- Joins a toy's tail rotor to its carrier: fast in the carrier, free in the rotor.
- Datum: the carrier's side face. Inward runs a cross hole, 8 mm deep, for an axle 4.8 mm over arms 1.8 mm thick. It grips one pair of arms by 0.07 mm.
- Outward, the rotor is 4 mm thick and starts 0.1 mm from the face. Its round hole is 4.85 mm, with counterbores 6.2 x 0.8 mm on both sides.
- Other 8 mm thick blocks must fit on the same end.
- A child flicks the rotor round, and snaps it on and off by hand.
- If the 70 g toy is lifted by the rotor, 0.7 N acts up to 6 mm outside the face.
- 20,000 are needed a year.

The two ends do different jobs, so one is a cross axle that cannot turn and the other a round pin that lets the rotor turn. Acetal slides well on plastic blocks and stands the snapping.

The round end is 4.65 mm across, 0.2 mm less than the hole. A slot, 1.0 mm wide and 6.6 mm long, splits it into two prongs with lips 5.5 mm across. To enter the hole each prong gives (5.5 - 4.85) / 2 = 0.325 mm, and the long slot keeps the strain down. The lips have a 45 degree lead and a steeper back. About 30 N in and out is my estimate.

The pin is 7.95 mm long for 8 mm blocks, so the thin rotor can also shift 3.8 mm along it. A collar, 5.8 x 0.75 mm, stops the axle at the carrier's face.

The mould splits along the axis and forms the slot. A core pin makes the 2.9 mm bore, which ends 1.1 mm short of the joint.

CAD program (build123d, mm):

```python
"""Smooth axle pin."""

import math
from functools import cache
from build123d import *

CORE_DRAFT = 0.6
AXLE_D, ARM = 4.8, 1.8
CROSS_FILLET, AXLE_CHAMFER = 0.3, 0.3
WALL = 1.1
EDGE_BREAK = 0.2
PIN_D = 4.65
PIN_BORE = 2.9
COLLAR_D, COLLAR_H = 5.8, 0.75
PIN_L = 7.95  # from the joint face to the tip
LIP_D, LIP_LEAD, LIP_LAND, LIP_BACK = 5.5, 0.45, 0.1, 60.0  # a lead-in of 45 degrees and a steeper back: about 30 N in and out
SLOT_W, SLOT_L = 1.0, 6.6  # long, so that a prong gives 0.325 at 2.4% strain
FRICTION_L = 6.0
FRICTION_RAMP = 0.6


def turned(*points):
    """A solid of revolution about z from (radius, z) corners."""
    with BuildPart() as solid:
        with BuildSketch(Plane.XZ):
            with BuildLine():
                Polyline(*points, close=True)
            make_face()
        revolve(axis=Axis.Z)
    return solid.part


@cache
def cross(across, arm, root=CROSS_FILLET):
    """The section of a cross axle, or of its hole."""
    with BuildSketch() as section:
        Rectangle(2 * across, arm)
        Rectangle(arm, 2 * across)
        Circle(across / 2, mode=Mode.INTERSECT)
        fillet(section.vertices().sort_by_distance((0, 0, 0))[:4], root)
    return section.sketch


@cache
def axle_end(length):
    """A cross axle from z = 0 up, with a lead-in at its tip."""
    r = AXLE_D / 2
    with BuildPart() as axle:
        extrude(cross(AXLE_D, ARM), length)
        add(turned((r + AXLE_CHAMFER, length - 2 * AXLE_CHAMFER), (r + AXLE_CHAMFER, length), (r - AXLE_CHAMFER, length)), mode=Mode.SUBTRACT)
    return axle.part


@cache
def snap_end(shank_d, length=PIN_L, slot_w=SLOT_W):
    """The collar and a slotted shank from z = 0 up. Each lip is set off the axis by about as much as its prong gives."""
    r, lip_r, crest = PIN_D / 2, AXLE_D / 2, length - LIP_LEAD
    grip_z = length - PIN_L + FRICTION_L
    step = [(shank_d / 2, grip_z), (r, grip_z + FRICTION_RAMP)] if shank_d > PIN_D else []
    shift, root_z = LIP_D / 2 - lip_r, crest - LIP_LAND - LIP_LEAD / math.tan(math.radians(LIP_BACK))
    with BuildPart() as end:
        add(turned((0, 0), (COLLAR_D / 2, 0), (COLLAR_D / 2, COLLAR_H), (shank_d / 2, COLLAR_H), *step,
                   (r, length - EDGE_BREAK), (r - EDGE_BREAK, length), (0, length)))
        with Locations((shift, 0), (-shift, 0)):
            add(turned((0, root_z), (lip_r - LIP_LEAD, root_z), (lip_r, crest - LIP_LAND), (lip_r, crest), (lip_r - LIP_LEAD, length), (0, length)))
        with BuildSketch(Plane.XZ):
            with Locations((0, length)):
                RectangleRounded(slot_w, 2 * SLOT_L, SLOT_W / 2 - 0.01)
        extrude(amount=COLLAR_D, both=True, mode=Mode.SUBTRACT)
    return end.part


@cache
def pin_bore(floor, mouth=PIN_L):
    """The room of a core pin, from its tip at floor to the pin's mouth."""
    r = PIN_BORE / 2
    return turned((0, floor), (r - (mouth - floor) * math.tan(math.radians(CORE_DRAFT)), floor), (r, mouth), (0, mouth))


shank_d = PIN_D
axle = axle_end(PIN_L)

with BuildPart() as pin:
    add(snap_end(shank_d))
    add(axle, rotation=(180, 0, 0))
    add(pin_bore(WALL), mode=Mode.SUBTRACT)

result = pin.part
```
